- Task: lower half of a left-hand knee brace, from the knee to the leg of a folding table.
- Datum: knee axis on the link's outboard face; x toward the leg, z inboard, "up" along -y (right-handed axes).
- Knee rivet: 5.5 mm shank, clenched fast in this link; its set head, 8.5 mm and 90°, must be sunk in the inboard face.
- Leg pivot: x = 116, 7 mm rivet, free to turn. There the outboard face lies at z = 6.
- The upper link's flange, inner face 11.2 mm above its own centre line, ends 36 mm past the knee. It must stop this link 2.6° past straight.
- A ring of 3.5 mm wire, 25 mm long inside, slides over both links. It hangs on the flange's outer face, 13.86 mm above the upper link's centre line. It must jam under this one near x = 25 and hold by friction. It clears z = 7.3.
- 1500 N, push or pull; rain.
- 100,000 needed a year (two per table).

The knee and leg pivots lie 6 mm apart across the table, so the link is joggled. I stamp it from 4.76 mm S355MC strip, 19 mm wide away from the wedge. The 18° joggle starts at x = 64, clear of the ring and of the upper link's end.

The upper edge is straight past the knee and meets the flange at 2.6°. The lower edge is a wedge: it drops from 8 to 12.7 mm below the axis over 27 mm, a slope of 9.9°. Less the 2.6° of the knee, the ring sits in a 7.3° taper, which holds itself at any friction above tan 3.65° = 0.064. The ring jams just before the wedge's full width.

At the knee a 5.7 mm hole with an 8.5 mm countersink lets the rivet be set almost flush, so the ring can pass. The leg's hole is 7.3 mm, for a free pivot.

CAD program (CadQuery, mm):

```python
"""Left lower link. Joggled from the knee's plane in to the leg. The ring jams on its wedge."""

from math import atan, radians, tan
import cadquery as cq

LOWER_L = 116
KNEE_R = 8
LOWER_W = 19
LOWER_T = 4.76
NOSE_R = 7.5
BLEND_R = 20
WEDGE_Y, WEDGE_L, WEDGE_END = 12.7, 27, (31, 37)  # the lower link widens under the ring
JOGGLE, JOGGLE_AT, JOGGLE_ANGLE = 6, 64, 18
SET_D = 8.5
PIN_HOLE = 7.3
SHANK_HOLE = 5.7
RIM = 0.2
WEDGE = atan((WEDGE_Y - KNEE_R) / WEDGE_L)


def lower_plan(length):
    """Corners (x, y, radius) of the lower link, whose rivets are that far apart."""
    half, nose = LOWER_W / 2, KNEE_R * (1 - tan(WEDGE))
    wedge = [(WEDGE_L, -WEDGE_Y), (WEDGE_END[0], -WEDGE_Y), (WEDGE_END[1], -half)]
    return [(-KNEE_R, -nose, NOSE_R), *[(*c, LOWER_T) for c in wedge], (length + half, -half, half - RIM),
            (length + half, half, half - RIM), (KNEE_R, half, BLEND_R), (-KNEE_R, nose, NOSE_R)]


def rounded(corners):
    points = [c[:2] for c in corners]
    plan = cq.Sketch().polygon(points + points[:1])
    for x, y, r in corners:
        if r:
            plan = plan.reset().vertices(cq.NearestToPointSelector((x, y, 0))).fillet(r)
    return plan.reset()


hand = -1

run = JOGGLE / tan(radians(JOGGLE_ANGLE))
shift = LOWER_T / 2 * tan(radians(JOGGLE_ANGLE / 2))  # of the bend's corners, from the middle of the strip
inner, outer = 1.5 * LOWER_T, 2.5 * LOWER_T
strip = [
    (-LOWER_W, 0, 0),
    (JOGGLE_AT + shift, 0, outer),
    (JOGGLE_AT + run + shift, JOGGLE, inner),
    (LOWER_L + LOWER_W, JOGGLE, 0),
    (LOWER_L + LOWER_W, JOGGLE + LOWER_T, 0),
    (JOGGLE_AT + run - shift, JOGGLE + LOWER_T, outer),
    (JOGGLE_AT - shift, LOWER_T, inner),
    (-LOWER_W, LOWER_T, 0),
]

outline = cq.Workplane("XY").placeSketch(rounded(lower_plan(LOWER_L))).extrude(JOGGLE + LOWER_T)
part = (
    cq.Workplane("XZ")
    .placeSketch(rounded(strip))
    .extrude(LOWER_W, both=True)
    .intersect(outline)
    .copyWorkplane(cq.Workplane("XY", origin=(LOWER_L, 0, JOGGLE + LOWER_T)))
    .hole(PIN_HOLE)
    .copyWorkplane(cq.Workplane("XY", origin=(0, 0, LOWER_T)))
    .cskHole(SHANK_HOLE, SET_D, 90)
)
if hand < 0:
    part = part.mirror("XZ")

result = part
```
